Each side panel of a server cabinet has a moulded latch in a cut-out. From behind, one further part must shut its slider in and hold the latch in the panel. 80,000 a year.

Datum: the lock's axis and the panel's outer face.
- The panel is 1.2 thick, with a cut-out 32.8 wide. In front, the latch's bezel covers 38.
- The latch body is 32 wide. Its open back lies 20.5 behind the face, from 10.5 below the axis to 50 above.
- Two bosses in that back take 2.9 screws, 12.2 either side of the axis and 15 above it.
- The slider's back runs 20.3 behind the face and moves 9 up and down. A pull on the panel presses it rearwards. From 60 above the axis, or 51 when the slider is down, its ribs stand 7 further back.
- The lock's cam turns about the axis and reaches 6.3 from it. Its back lies 19.2 behind the face.

One bent strip can do both jobs. Its back stands 0.2 behind the latch body, 20.7 behind the panel's face, and leaves the slider up to 0.4 of play. Two legs reach forward to the panel's inner face. When the screws are tightened, the panel's sheet is gripped between bezel and legs, so the latch needs no clips of its own. The grip is what the 0.2 is for: if the back met the body just as the legs met the sheet, legs 0.1 short could leave the latch loose. With the gap, such legs still have 0.1 to draw up.

The legs must miss the body and the cut-out, yet stay behind the bezel. They stand 35.2 apart inside and 37.6 outside, between the 32.8 cut-out and the 38 bezel.

The plate runs from the lock's axis to 50 above it, the top of the latch body. It backs the slider over that length and has two 3.2 holes for the screws.

Mild steel DC01, 1.2 thick, is ample with legs on both sides. At 80,000 a year it comes from a progressive die, is tumbled to take off the burrs and is powder coated.

The model, in CadQuery:

```python
"""Latch plate. Shuts the slider in; its legs hold the housing in the panel."""

import cadquery as cq

HALF_W = 300
THIN = 1.2
SHEET = 1.5
BEAM_D = 17
BEAM_X = HALF_W - BEAM_D
PANEL_X = HALF_W - SHEET
LATCH_W = 32
LATCH_TOP = 50
LATCH_SCREW = (12.2, 15)
BOLT_T = 4
BOLT_Z = BEAM_X - PANEL_X - 0.8  # front of the slider's bolt, 0.8 behind the frame's beam that it catches
LATCH_BACK = BOLT_Z - BOLT_T - 0.2
GRIP = 0.2  # gap behind the latch body, for the screws to pull the legs against the panel's sheet


x, back = LATCH_W / 2 + 2.8, LATCH_BACK - GRIP - THIN
plate = (
    cq.Workplane("XZ")
    .polyline([
        (-x, -THIN), (-x, back), (x, back), (x, -THIN),
        (x - THIN, -THIN), (x - THIN, back + THIN), (-x + THIN, back + THIN), (-x + THIN, -THIN),
    ])
    .close()
    .extrude(-LATCH_TOP)
    .edges("|Y").edges(">>Z[1]").fillet(THIN)  # inside of the bends
    .edges("|Y").edges("<Z").fillet(2 * THIN)  # outside of the bends
)
screw_holes = (
    cq.Workplane("XY", origin=(0, 0, back + THIN))
    .pushPoints([(s * LATCH_SCREW[0], LATCH_SCREW[1]) for s in (-1, 1)])
    .circle(1.6)
    .extrude(-THIN)
)

result = plate.cut(screw_holes)
```
